- Floor of a connector box on the side of a rotary stage. It carries the forces on the cable connector into the base.
- Datum: the base's side face (x = 0), the table's centre line (y = 0), the stage's underside (z = 0).
- Base: M3 threads at y = −6 and 2, z = 10. A sensor bracket starts at z = 14.
- Connector plate: x = 42.5 to 47, y = −16.6 to 20.4, lower edge at z = 4.5; M2 threads in that edge at x = 44.75, y = −12 and 13.
- Two M2 pillars at x = 15, y = −13 and 9.2, standing on z = 7.
- A cable socket, 14 mm wide, is tied down at x = 28, y = −3.
- Motor housing: from y = 13 up to x = 16.5, then from y = 21. Cover sheet at y = −16.6.
- Load: 100 N outward or down at x = 47, y = −1, z = 20.
- 300 a year.

Pushed down at its far end, the floor is a 47 mm cantilever, and that sets its form: an L milled from 6061, with a 5 mm floor and a 5 mm upright foot.

The foot stands from z = 2 to 13.5, just under the bracket. Its screws are 8 mm above its lower edge, so the one nearer the load takes 100 × 47 / 8 × 5 / 8 = 367 N. Where floor meets foot, 4.2 N·m on a section of 28.9 × 5 mm gives 35 MPa. Bent sheet of 1.5 mm would see over ten times that.

The outline steps round the motor housing: 12.3 mm wide on that side near the base, 20.4 mm farther out. At the far end the floor is thinned to 2.5 mm, which makes a seat and a stop for the connector plate.

Pillar screws are countersunk from below. Two 3.2 mm holes let a cable tie pass round the socket and the floor.

CAD program (build123d, mm):

```python
"""Box floor. From its lower edge at the base's face. It carries the push and pull on the D-sub."""

from build123d import *

CLEAR = {2: 2.4, 2.5: 2.9, 3: 3.4, 4: 4.5}  # clearance holes
SUNK_HEAD = {2: (4.48, 1.3), 3: (6.72, 2)}  # ISO 10642: diameter, key
MILL_R = 3.5
BASE_HALF = 45
BOX_TO = 92
BOX_FRONT, BOX_BACK = -17.5, 20.4  # the motor needs room to move when the mesh is set
BOX_Z = 2
STEP_Y = 12.3
COVER_T, PANEL_T = 0.91, 4.5
INSIDE_FRONT = BOX_FRONT + COVER_T
PANEL_MID = BOX_TO - PANEL_T / 2
FLOOR_T, FLOOR_FOOT_H, FLOOR_SEAT_T, FLOOR_STEP_X = 5, 11.5, 2.5, 64
FLOOR_FIXING = [(BASE_HALF, y, 10) for y in (-6, 2)]
FLOOR_HOLES = [(PANEL_MID, y, BOX_Z) for y in (-12, 13)]
PILLARS = [(60, y, BOX_Z) for y in (-13, 9.2)]  # the cover rests on them
INLINE = (13, 14, 6)
INLINE_X = 73
INLINE_Y = 5
TIE_T = 1
TIE_HOLE_D = 3.2
TIE_Y = INLINE_Y - 8
TIE_SPAN = INLINE[1] + TIE_T
TIE_HOLES = [(INLINE_X + way * TIE_SPAN / 2, TIE_Y, BOX_Z) for way in (-1, 1)]
DOWN = (Align.CENTER, Align.CENTER, Align.MAX)
NX = (-1, 0, 0)
NZ = (0, 0, -1)


def moved(points, dx=0, dy=0, dz=0):
    return [(x + dx, y + dy, z + dz) for x, y, z in points]


def facing(points, normal):
    """A place at each point, with its z out of the face."""
    return [Plane(point, z_dir=normal).location for point in points]


def bore(d, depth):
    Cylinder(d / 2, depth, align=DOWN, mode=Mode.SUBTRACT)


def countersink(d):
    Cone(0, d / 2, d / 2, align=DOWN, mode=Mode.SUBTRACT)


def block(x0, x1, y0, y1, z0, z1, mode=Mode.ADD):
    with Locations((x0, y0, z0)):
        Box(x1 - x0, y1 - y0, z1 - z0, align=Align.MIN, mode=mode)


def on_floor(points):
    """Points of the product in the box floor's coordinates."""
    return moved(points, -BASE_HALF, 0, -BOX_Z)


def floor_outline():
    step, end = FLOOR_STEP_X - BASE_HALF, BOX_TO - BASE_HALF
    with BuildSketch() as outline:
        Polygon((0, INSIDE_FRONT), (end, INSIDE_FRONT), (end, BOX_BACK), (step, BOX_BACK), (step, STEP_Y), (0, STEP_Y), align=None)
        fillet(outline.vertices().sort_by_distance((step, STEP_Y, 0))[0], MILL_R)
    return outline.sketch


end = BOX_TO - BASE_HALF
with BuildPart() as floor:
    extrude(floor_outline(), FLOOR_T)
    block(0, FLOOR_T, INSIDE_FRONT, STEP_Y, 0, FLOOR_FOOT_H)
    block(end - PANEL_T, end, INSIDE_FRONT, BOX_BACK, FLOOR_SEAT_T, FLOOR_T, Mode.SUBTRACT)
    with Locations(*facing(on_floor(FLOOR_FIXING), NX)):
        bore(CLEAR[3], FLOOR_T)
    with Locations(*facing(on_floor(FLOOR_HOLES + PILLARS), NZ)):
        bore(CLEAR[2], FLOOR_T)
    with Locations(*facing(on_floor(PILLARS), NZ)):
        countersink(SUNK_HEAD[2][0])
    with Locations(*facing(on_floor(TIE_HOLES), NZ)):
        bore(TIE_HOLE_D, FLOOR_T)

result = floor.part
```
